Close the rear of a 56 mm joint drive. Heights count from the housing's rear face, angles from the cable socket.

- Housing: M3 threads every 60° from 30°, and M2 threads at 60°, 180° and 300°, all on a 50 mm circle.
- The end shield, 44.75 mm across, stands 1 mm proud.
- A 41 mm circuit board lies at 1 to 2.6 mm. Its socket is 13.6 mm wide and 11 mm long, reaches 8.2 mm high, and has its mouth at 22.5 mm radius. A plug of the same width enters from the rim.

In some joints a robot's limb bolts flat against this piece, with the M3 screws passing on into the housing. The worst is the hip, where 60 N m of tilt puts about 4 × 60 / (6 × 0.05) = 800 N on one screw. The air is dusty. We need 560 a year.

Since a limb may stand on it, this is a structural ring as well as a lid. I turn it from 7075-T6, then drill it and mill one notch.

Outside it follows the housing at 56 mm. The pocket is 42 mm, which clears the board by 0.5 mm all round and leaves a ring 7 mm wide, so the M3 screws clamp solid metal. A 44.8 mm recess, 1.1 mm deep, centres the cover on the end shield.

The height is 8.5 mm, just over the socket's 8.2. The floor is 1.5 mm thick and the socket would run into it, so the notch goes right through. At 13.9 mm wide it guides both socket and plug, which then fill it but for a slit of 0.15 mm on each side. That stops grit, but the dust in the air is finer and would reach the board. So once the plug is in, the slits round it and the socket must be closed with neutral-cure silicone, wiped flush at the rear.

Three M2 screws hold the cover by themselves, also where no limb is bolted to it. Their heads sit in 3.5 mm deep counterbores, so the rear face stays flat for the limb.

The part in OpenSCAD (millimetres):

```openscad
// Small cover.

$fn = 96;
eps = 0.01;

CLEAR = [[2, 2.4], [2.5, 2.9], [3, 3.4], [4, 4.5]];  // ISO 273, medium
HEAD_ROOM = [[2, 4.2], [2.5, 4.8], [3, 6.2], [4, 8]];
LEAD_IN = 0.4;

// A motor with two planetary stages. Its output face lies at z = 0 and all depths count back from there.
d = 56;  // housing
screw = 3;
pcd = 50;  // six tapped holes in both ends of the housing
race_width = 5;
rings = 1;  // such bearings side by side
race_start = 3;
set_back = 0;  // of the reducer behind them
faces = [3.5, 4];  // widths of the first and the output stage
stator = 43;
stack = 8;
sunk = 1;  // the rotor's rear bearing, into the stack

CARRIER_PLATE = 3;
STAGE_GAP = 1;
COVER_FLOOR = 1.5;
COVER_SCREW_GRIP = 5;
SOCKET_L = 11;
SOCKET_W = 13.6;
SOCKET_GAP = 0.15;

shield = stator + 1.8;
socket_end = shield / 2 + 0.1;
race_end = race_start + rings * race_width;
gear_start = race_end + set_back;
gear_end = gear_start + CARRIER_PLATE + faces[0] + faces[1] + STAGE_GAP;
stack_start = gear_end + 5;
stack_end = stack_start + stack;
rear_bearing = stack_end - sunk;
board = rear_bearing + 9;
housing_end = board - 1;
length = board + 7.5;
height = length - housing_end;

BETWEEN_PINS = [60, 180, 300];

module pane(x0, x1, y0, y1, r) {
    translate([x0 + r, y0 + r])
        offset(r = r)
            square([x1 - x0 - 2 * r, y1 - y0 - 2 * r]);
}

// Clearance holes over a joint face, counterbored if the piece is thicker than the screw's grip.
module clear(angles, m, grip, sunk = 0) {
    depth = grip + sunk;
    for (a = angles)
        rotate([0, 0, a])
            translate([pcd / 2, 0, -housing_end]) {
                translate([0, 0, -depth - eps])
                    cylinder(d = lookup(m, CLEAR), h = depth + 2 * eps);
                if (sunk > 0)
                    translate([0, 0, -depth - eps])
                        cylinder(d = lookup(m, HEAD_ROOM), h = sunk + eps);
            }
}

module cover_section() {
    edge = 0.8;
    rim = 0.3;
    polygon([
        [0, -length],
        [d / 2 - edge, -length],
        [d / 2, -length + edge],
        [d / 2, -housing_end - LEAD_IN],
        [d / 2 - LEAD_IN, -housing_end],
        [shield / 2 + rim, -housing_end],
        [shield / 2, -housing_end - rim],
        [shield / 2, -board - 0.1],
        [(stator - 1) / 2, -board - 0.1],
        [(stator - 1) / 2, COVER_FLOOR - length],
        [0, COVER_FLOOR - length]
    ]);
}

difference() {
    rotate_extrude()
        cover_section();

    clear([30 : 60 : 330], screw, height);
    clear(BETWEEN_PINS, 2, COVER_SCREW_GRIP, height - COVER_SCREW_GRIP);

    translate([0, 0, -length - eps])
        linear_extrude(height + 2 * eps)
            pane(socket_end - SOCKET_L - SOCKET_GAP, d,
                 -SOCKET_W / 2 - SOCKET_GAP, SOCKET_W / 2 + SOCKET_GAP, 1.7);
}
```
